Earthed gas tank for one pole of an outdoor 145 kV breaker; 600 a year. Datum: middle of its level axis.

- **Interrupter:** live, 216 mm across with 80 mm of gas around it; end shields 220 across with 55. It enters from the front; plates 280 across hold it in 20 mm recesses at both ends, with M10 on 252: four at the front, two at the rear.
- **End covers:** at ±770, twelve M16 on 340.
- **Bushings:** axes cross at ±330 and lean 15° outward; joints 622 out, twelve M12 on 340. Line pull: 1,250 N x 1.568 m = 1.96 kN m.
- **Earth shields:** one in the top of each neck. Its spigot, 168 across and 16 long, is pressed in; its flange, 191 across and 2.5 thick, lies sunk below the bushing joint.
- **Current transformers:** their floor, bore 382, passes over the bushing joint and sits 300 out on three M10 on 410.
- **Saddles:** faces at -660 and +685, each with two M16, 228 from the axis, 15° either side of straight down. One tank stands upright; the others roll 30° left and right.

SF6 at 0.6 MPa; a disc bursts at 1.2 MPa.

A barrel with two leaning necks, ledges and lugs is a casting's shape. At 600 a year a sand pattern pays, with one core for the whole inside. Aluminium A356 keeps the tank light and free of the magnetic losses of steel. Flanges and seats are machined afterwards.

- **Barrel:** 400 mm outside with a 12 mm wall leaves a 376 bore, so (376 - 216)/2 = 80 mm of gas. The hoop stress is 0.6 x 188/12 = 9.4 MPa, and twice that when the disc bursts. The neck openings see more, so every tank is pressure tested.
- **Mouths:** 224 mm, which lets the 220 mm shields through.
- **Necks:** 244 outside and 220 inside above the ledge. The line's pull bends them with about 5 MPa. Their 380 mm flanges let the transformers' floor pass.
- **Ledges:** four ribs under each carry the transformers.
- **Lugs:** four tapped holes at 30° steps at each end. Any of the three rolls uses two of them, so one casting serves all poles.

The part in build123d (millimetres):

```python
"""Tank."""

from math import acos, cos, radians, sin, tan
from build123d import *

def polar(r, angle, centre=(0, 0)):
    return centre[0] + r * cos(radians(angle)), centre[1] + r * sin(radians(angle))


ROLL = 30
TANK_HALF, TANK_R, TANK_END_R, TANK_WALL = 770, 200, 174, 12
BELLY_Y, WAIST_Y = 440, 640
BEAD_Y, BEAD_W, BEAD_H = 525, 16, 4
FLANGE_R = 192
FLANGE_T = 36
FLANGE_CIRCLE = 170
FLANGE_BOLTS = 12
SEAT_R, SEAT_DEEP, MOUTH_R, SEAT_CIRCLE = 140, 20, 112, 126
SEAT_SCREWS = {-1: 4, 1: 2}  # the front plate takes the thrust, the rear one only lies in its seat
TANK_RING = 296  # bore of the flange O-rings
GROOVE_IN, GROOVE_OUT, GROOVE_D = -1.6, 5, 3.9  # grooves for 5 mm cord, from the ring's bore
LUG_Y, LUG_W, LUG_R, LUG_CIRCLE, LUG_ROOT, LUG_ARC = 660, 25, 255, 228, 182, 110
STAMP, STAMP_W, STAMP_H = (-425, 28), 160, 230  # at the root of its draft
DRAFT = 0.022  # slope of cast faces that stand across the parting
NECK_Y, LEAN = 330, 15
NECK_R, NECK_BORE, NECK_TOP, NECK_BLEND = 122, 110, 622, 12
LEDGE_H, LEDGE_R, LEDGE_CIRCLE, LEDGE_BOLTS = 300, 222, 205, 3
LEDGE_RIB_H, LEDGE_RIB_ROOT, LEDGE_RIB_TIP = 200, 16, 10
BASE_R = 190
BASE_CIRCLE = 170
BASE_BOLTS = 12
FOOT_RING = 210
SHIELD_SEAT_R = 96
SHIELD_FLANGE = 3
THROAT_R = 84
HERE = Pos()
DOWN = Rot(180, 0, 0)
AXIAL = Location(Plane.ZX)
CUT = Mode.SUBTRACT


def corner_arc(before, corner, after):
    """Start, middle and end of a corner's radius; a chamfer is two points, and a sharp corner one."""
    p = Vector(*corner[:2])
    if len(corner) < 3:
        return [p]
    a, b = (Vector(*before[:2]) - p).normalized(), (Vector(*after[:2]) - p).normalized()
    half, r = acos(a.dot(b)) / 2, corner[2]
    if r < 0:
        return [p - a * r, p - b * r]
    return [p + a * (r / tan(half)), p + (a + b).normalized() * (r / sin(half) - r), p + b * (r / tan(half))]


def outline(points, plane=Plane.XY):
    """A closed sketch through corners (u, v), (u, v, radius) or (u, v, -chamfer)."""
    if sum(a[0] * b[1] - b[0] * a[1] for a, b in zip(points, [*points[1:], points[0]])) < 0:
        points = points[::-1]
    arcs = [corner_arc(points[k - 2], points[k - 1], points[k]) for k in range(len(points))]
    edges = []
    for arc, following in zip(arcs, [*arcs[1:], arcs[0]]):
        edges += [Edge.make_three_point_arc(*arc)] if len(arc) == 3 else [Edge.make_line(*arc)] if len(arc) == 2 else []
        edges += [Edge.make_line(arc[-1], following[0])] if (arc[-1] - following[0]).length > 1e-6 else []
    with BuildSketch(plane) as sketch:
        add(Face(Wire(edges)))
    return sketch.sketch


def rounded(w, h, r, plane=Plane.XY, at=(0, 0)):
    with BuildSketch(plane) as sketch, Locations(at):
        RectangleRounded(w, h, r)
    return sketch.sketch


def slot(a, b, w, plane=Plane.XY):
    with BuildSketch(plane) as sketch:
        SlotCenterPoint(((a[0] + b[0]) / 2, (a[1] + b[1]) / 2), b, w)
    return sketch.sketch


def circle(n, r, start=0, z=0, on=HERE):
    """n places evenly on a bolt circle."""
    return [on * Rot(0, 0, start + 360 * k / n) * Pos(r, 0, z) for k in range(n)]


def turn(points, on=HERE, mode=Mode.ADD):
    """Revolves a section of (r, z) corners about the z of a place."""
    revolve(on * outline(points, Plane.XZ), Axis.Z.located(on), mode=mode)


def boss(d, z0, z1, places=(HERE,), mode=Mode.ADD):
    with Locations(*[p * Pos(0, 0, (z0 + z1) / 2) for p in places]):
        Cylinder(d / 2, abs(z1 - z0), mode=mode)


def drill(d, z0, z1, places=(HERE,)):
    boss(d, z0, z1, places, CUT)


def ring_groove(bore, on):
    """A face groove for an O-ring of 5 mm cord, squeezed by 22%; the ring lies against the outer wall, where the gas pushes it."""
    turn([(bore / 2 + GROOVE_IN, 0), (bore / 2 + GROOVE_OUT, 0), (bore / 2 + GROOVE_OUT, -GROOVE_D), (bore / 2 + GROOVE_IN, -GROOVE_D)], on, CUT)


def neck(end):
    """A neck's axis in its tank: end is -1 at the front and 1 at the rear."""
    return Pos(0, end * NECK_Y, 0) * Rot(-end * LEAN, 0, 0)


def tank_face(end):
    """A flange face of a tank, z outward and x up."""
    return Rot(0, 0, 90 - 90 * end) * Pos(0, TANK_HALF, 0) * AXIAL


def flange_bolts(on=HERE, z=0):
    return circle(FLANGE_BOLTS, FLANGE_CIRCLE, 15, z, on)


def both_ends(half):
    """A tank's whole section from its rear half."""
    return [(p[0], -p[1], *p[2:]) for p in half[::-1]] + half


def tank_lug(end, section):
    """Wide enough for all three rolls of a tank."""
    with BuildPart() as lug:
        revolve(tank_face(end) * Pos(0, 0, -TANK_HALF) * Rot(0, 0, 180 - LUG_ARC / 2) * outline(section, Plane.XZ), Axis.Z.located(tank_face(end)), LUG_ARC)
    return lug.part


def ridge(r, on):
    """A round face that rises toward the parting at x = 0."""
    with BuildPart() as roof:
        extrude(on * outline([(-r - 1, -3), (r + 1, -3), (r + 1, 0.3), (0, 0.3 + DRAFT * r), (-r - 1, 0.3)], Plane.XZ), r + 1, both=True)
        boss(2 * r, -3, 10, [on * Rot(0, 0, 90)], Mode.INTERSECT)
    return roof.part


def flange_back(end):
    return tank_face(end) * Pos(0, 0, -FLANGE_T) * Rot(0, 0, 90) * DOWN


def bolt_bosses():
    """Each runs out toward the parting, so that it draws."""
    with BuildPart() as bosses:
        for k in range(FLANGE_BOLTS // 2):
            x, y = polar(FLANGE_CIRCLE, (k + 0.5) * 360 / FLANGE_BOLTS - 90)
            extrude(Rot(0, 1.3, 0) * slot((x, y), (x - 60, 1.015 * y), 35), 17, taper=19)
        split(bisect_by=Plane.YZ)
        mirror(about=Plane.YZ)
    return bosses.part


def stamp_pad():
    """Takes the pressure test's stamp."""
    with BuildPart() as pad:
        extrude(rounded(STAMP_W, STAMP_H, 30, Plane.YZ.offset(120), STAMP), 90, taper=15)
        boss(2 * TANK_R + 8, -TANK_HALF, 0, [AXIAL], Mode.INTERSECT)
    return pad.part


def ledge_ribs():
    """Four ribs under the ledge that carries the current transformers."""
    rim = LEDGE_R - 8
    with BuildPart() as ribs:
        for place in circle(4, 0):
            extrude(place * outline([(NECK_BORE + 4, -LEDGE_RIB_ROOT / 2), (LEDGE_R, -LEDGE_RIB_TIP / 2), (LEDGE_R, LEDGE_RIB_TIP / 2), (NECK_BORE + 4, LEDGE_RIB_ROOT / 2)]), LEDGE_H)
        turn([(0, LEDGE_RIB_H), (NECK_R, LEDGE_RIB_H), (rim, LEDGE_H - 12), (0, LEDGE_H - 12)], Rot(0, 0, 45), Mode.INTERSECT)
    return ribs.part


def tank_body():
    back, spigot, near, far = TANK_HALF - FLANGE_T, BASE_R + 0.5, LUG_Y, LUG_Y + LUG_W
    bead_r = TANK_R + (TANK_END_R - TANK_R) * (BEAD_Y - BELLY_Y) / (WAIST_Y - BELLY_Y)
    with BuildPart() as body:
        turn(both_ends([(TANK_R, BELLY_Y), (TANK_END_R, WAIST_Y), (TANK_END_R, back, 12), (FLANGE_R, back), (FLANGE_R, TANK_HALF), (0, TANK_HALF)]), AXIAL * Rot(0, 0, 180))
        for end in (-1, 1):
            turn([(0, 60), (NECK_R + 4, 60), (NECK_R + 4, 256, 8), (LEDGE_R, LEDGE_H - 14), (LEDGE_R, LEDGE_H), (spigot, LEDGE_H), (spigot, LEDGE_H + 14),
                  (NECK_R, LEDGE_H + 56, 16), (NECK_R, NECK_TOP - 26, 16), (BASE_R, NECK_TOP - 26), (BASE_R, NECK_TOP), (0, NECK_TOP)], neck(end))
            fillet([edge for edge in body.edges(Select.LAST) if edge.geom_type == GeomType.BSPLINE and end * edge.center().Y > 0], NECK_BLEND)
        for end in (-1, 1):
            add([ridge(BASE_R, neck(end) * Pos(0, 0, NECK_TOP - 26) * DOWN), ridge(FLANGE_R, flange_back(end))])
            add(flange_back(end) * bolt_bosses())
            add(neck(end) * ledge_ribs())
            turn([(bead_r - BEAD_H, -BEAD_W), (bead_r + BEAD_H, 0, 8), (bead_r - BEAD_H, BEAD_W)], AXIAL * Pos(0, 0, end * BEAD_Y) * Rot(0, 0, 180))
            add(tank_lug(end, [(TANK_END_R - 4, near - 13), (LUG_ROOT, near - 7), (LUG_ROOT, near), (LUG_R, near), (LUG_R, far), (LUG_ROOT, far), (LUG_ROOT, far + 7), (TANK_END_R - 4, far + 13)]))
        add(stamp_pad())
    return body.part


def tank_room():
    wall, hollow, bore = TANK_HALF - SEAT_DEEP - 28, BASE_R - 11, TANK_END_R - TANK_WALL
    with BuildPart() as room:
        turn(both_ends([(TANK_R - TANK_WALL, BELLY_Y), (bore, WAIST_Y), (bore, wall - 16), (bore - 14, wall - 2), (MOUTH_R, wall), (MOUTH_R, TANK_HALF), (0, TANK_HALF)]), AXIAL * Rot(0, 0, 180))
        for end in (-1, 1):
            turn([(0, 60), (NECK_BORE, 60), (NECK_BORE, LEDGE_H - 35), (hollow - 9, LEDGE_H - 17), (hollow, LEDGE_H - 8), (hollow, LEDGE_H + 6), (NECK_BORE, LEDGE_H + 48),
                  (NECK_BORE, NECK_TOP - 46), (THROAT_R - 4, NECK_TOP - 20), (THROAT_R - 4, NECK_TOP), (0, NECK_TOP)], neck(end))
    return room.part


with BuildPart() as piece:
    add(tank_body())
    add(tank_room(), mode=CUT)
    for end in (-1, 1):
        top = neck(end) * Pos(0, 0, NECK_TOP)
        drill(2 * THROAT_R, -40, 0, [top])
        drill(2 * SHIELD_SEAT_R, -SHIELD_FLANGE, 0, [top])
        ring_groove(FOOT_RING, top)
        drill(12, -32, 0, circle(BASE_BOLTS, BASE_CIRCLE, 15, on=top))
        drill(10, -26, 0, circle(LEDGE_BOLTS, LEDGE_CIRCLE, 90, LEDGE_H, neck(end)))
        drill(2 * SEAT_R, -SEAT_DEEP, 0, [tank_face(end)])
        ring_groove(TANK_RING, tank_face(end))
        drill(16, -31, 0, flange_bolts(tank_face(end)))
        drill(10, -21, 0, circle(SEAT_SCREWS[end], SEAT_CIRCLE, 0, -SEAT_DEEP, tank_face(end)))
        drill(16, LUG_Y - TANK_HALF, LUG_Y + LUG_W - TANK_HALF, [tank_face(end) * Pos(*polar(LUG_CIRCLE, 180 + k * ROLL / 2)) for k in (-3, -1, 1, 3)])

result = piece.part
```
